A double-walled hydraulic cylinder needs its blind end closed. Oil arrives through the gap between the two tubes and must reach the piston here. Stations run inward from the barrel's end.

- Barrel: 40 mm bore, 43 mm outside, 1.5 mm wall, S355; permanent, oil-tight joint
- Liner: 35 mm bore, 38 mm outside, begins at 12 mm; must stay free to grow lengthwise
- Piston: 34.85 mm across, has to stop with its face at 13 mm, pressed on by 6.3 kN
- Behind the piston: a nut 18.5 mm over its corners and 11.4 high, and the rod's end, which stands out 14 mm
- 83 bar, acting over the full 40 mm bore: 10.4 kN outward
- Wet, salty air outside
- 4,000 a year

The cap is turned from S355 bar, which welds well to the barrel. A 39.9 mm lap, 6.5 mm long, enters the barrel for a seam weld through the wall, and a 41 mm collar sets the depth.

Beyond the lap a 33 mm nose reaches to 13 mm and stops the piston. It enters the liner by 1 mm with 1 mm of room all round, so it neither holds the liner nor blocks the oil. The lap ends 5.5 mm short of the liner, which leaves room for growth.

A 24 mm bore clears the nut and the rod's end. The ring left round it takes the piston's 6.3 kN at about 18 MPa. One 4 mm drill right through the nose gives two openings, just short of the liner's end, so oil gets in even with the piston on its stop.

The floor is 6 mm thick. As a clamped plate it sees about 25 MPa (0.75 x 8.3 x 12² / 6²).

The part in CadQuery (millimetres):

```python
"""End cap. Z = 0 on the barrel's end. Its nose stops the piston and leaves the liner free; oil from the gap round the liner enters by the cross hole."""

import cadquery as cq

BARREL_BORE = 40
COLLAR_D, CAP_L = 41, 15
LAP_D, LAP_L, CAP_NOSE, CAP_TOP, CAP_ROOM, CAP_FLOOR = BARREL_BORE - 0.1, 6.5, 33, 13, 24, 6
FEED_D = 4

cap = (
    cq.Workplane("XY", origin=(0, 0, -CAP_L))
    .circle(COLLAR_D / 2)
    .extrude(CAP_L)
    .faces("<Z")
    .edges()
    .fillet(1.5)
    .faces(">Z")
    .workplane()
    .circle(LAP_D / 2)
    .extrude(LAP_L)
    .faces(">Z")
    .edges()
    .chamfer(0.4)
    .faces(">Z")
    .workplane()
    .circle(CAP_NOSE / 2)
    .extrude(CAP_TOP - LAP_L)
    .faces(">Z")
    .edges()
    .chamfer(0.5)
    .faces(">Z")
    .workplane()
    .hole(CAP_ROOM, CAP_TOP + CAP_L - CAP_FLOOR)
)

feed = (
    cq.Workplane("YZ", origin=(0, 0, (LAP_L + CAP_TOP) / 2))
    .circle(FEED_D / 2)
    .extrude(COLLAR_D / 2, both=True)
)

result = cap.cut(feed)
```
